Suction on a floor scrubber works in a narrow chamber between two flexible lips. This is the leading one: it must let water in from ahead, yet keep the air moving fast at floor level. It follows an arc of 245 mm radius and should cover a wet track 383 mm wide. The holder's slot is 2.6 mm wide, with its ceiling 66.5 mm above the floor. The slot's rear wall reaches down to 23 mm and its front wall only to 52 mm. Five 3 mm pins cross it at 59 mm height, at 0, ±19 and ±38 degrees. These heights hold with the lip just touching the floor; in use the holder rides 3 mm lower, and the floor bends the lip by as much. The suction hose has a 22 mm bore. Plan for 2,000 a year, plus spares.

Air speed sets the openings. The hose's bore is 380 mm². Eight notches 6 mm wide and 9 mm high keep about 6 mm of height once the floor has bent the lip, which makes 288 mm². The air is therefore fastest at the floor, where it has to lift the water. The notches lie about 57 mm apart along the whole arc.

The blade is die cut flat from 3 mm natural rubber sheet, 457 mm long, and bends into the slot. Its ends then stand 197 mm from the centre, a little outside the track. Notches and pin holes come with the same cut.

It is 66.5 mm high throughout, so it butts on the ceiling and the floor's push does not hang on the pins. Drag presses it back against the slot's long rear wall. Holes of 3.2 mm slip over the pins.

CAD program (build123d, mm):

```python
"""Front blade. Its origin is the centre of its arc."""

import math
from build123d import *

BLADE_T = 3
BLADE_CENTRE = 140
BLADE_R = 249
FRONT_CENTRE, FRONT_R, FRONT_TURN, FRONT_NOTCHES = 103, 245, 53.5, 8  # the front blade's middle line
CARRIER_TOP = 70
CARRIER_CEILING = CARRIER_TOP - 3.5
PIN_Z, PIN_SIZE, REAR_PINS, FRONT_PINS = 59, (3, 8), (-41, -21, 0, 21, 41), (-38, -19, 0, 19, 38)  # the blades hang on pins, at these angles, and butt on the carrier's ceiling
X = Vector(1, 0, 0)
Z = Vector(0, 0, 1)
CUT = Mode.SUBTRACT


def block(x0, x1, y0, y1, z0, z1):
    return Solid.make_box(abs(x1 - x0), abs(y1 - y0), abs(z1 - z0), Plane((min(x0, x1), min(y0, y1), min(z0, z1))))


def peg(start, way, d, length, taper=0):
    """A cylinder, or a cone that widens by taper degrees a side."""
    plane = Plane(Vector(start), z_dir=Vector(way))
    if taper:
        return Solid.make_cone(d / 2, d / 2 + length * math.tan(math.radians(taper)), length, plane)
    return Solid.make_cylinder(d / 2, length, plane)


def shape(corners):
    """A flat face through corners (u, v) or (u, v, radius)."""
    face = Face(Wire.make_polygon([c[:2] for c in corners]))
    for c in corners:
        if len(c) > 2 and c[2]:
            face = face.fillet_2d(c[2], [min(face.vertices(), key=lambda v: math.dist((v.X, v.Y), c[:2]))])
    return face if face.normal_at().Z > 0 else -face


def oblong(u0, u1, v0, v1, r=0):
    return shape([(u0, v0, r), (u1, v0, r), (u1, v1, r), (u0, v1, r)])


def facing(at, way, across=None):
    """The place of a piece whose z points along way."""
    return Plane(Vector(at), z_dir=Vector(way), x_dir=across).location


BLADE_PINS = [Pos(centre, 0, PIN_Z) * Rot(0, 0, a) * facing((r + s * (BLADE_T / 2 - 0.4), 0, 0), X * -s)
              for centre, r, angles, s in ((BLADE_CENTRE, BLADE_R, REAR_PINS, 1), (FRONT_CENTRE, FRONT_R, FRONT_PINS, -1)) for a in angles]  # z runs along each pin, through the lip into the holder


def pin_holes(pins, d):
    return [at * peg((0, 0, -1), Z, d, PIN_SIZE[1] + 1) for at in pins]


def notch_angles():
    return [FRONT_TURN * (2 * (k + 0.5) / FRONT_NOTCHES - 1) for k in range(FRONT_NOTCHES)]


with BuildPart() as blade:
    with BuildSketch(Plane.XZ.rotated((0, 0, -FRONT_TURN))):
        add(oblong(FRONT_R - BLADE_T / 2, FRONT_R + BLADE_T / 2, 0, CARRIER_CEILING))
    revolve(revolution_arc=2 * FRONT_TURN)
    add([Rot(0, 0, a) * block(FRONT_R - 5, FRONT_R + 5, -3, 3, 0, 9) for a in notch_angles()], mode=CUT)  # notches let the water in
    add(pin_holes([Pos(-FRONT_CENTRE, 0, 0) * at for at in BLADE_PINS[len(REAR_PINS):]], PIN_SIZE[0] + 0.2), mode=CUT)

result = blade.part
```
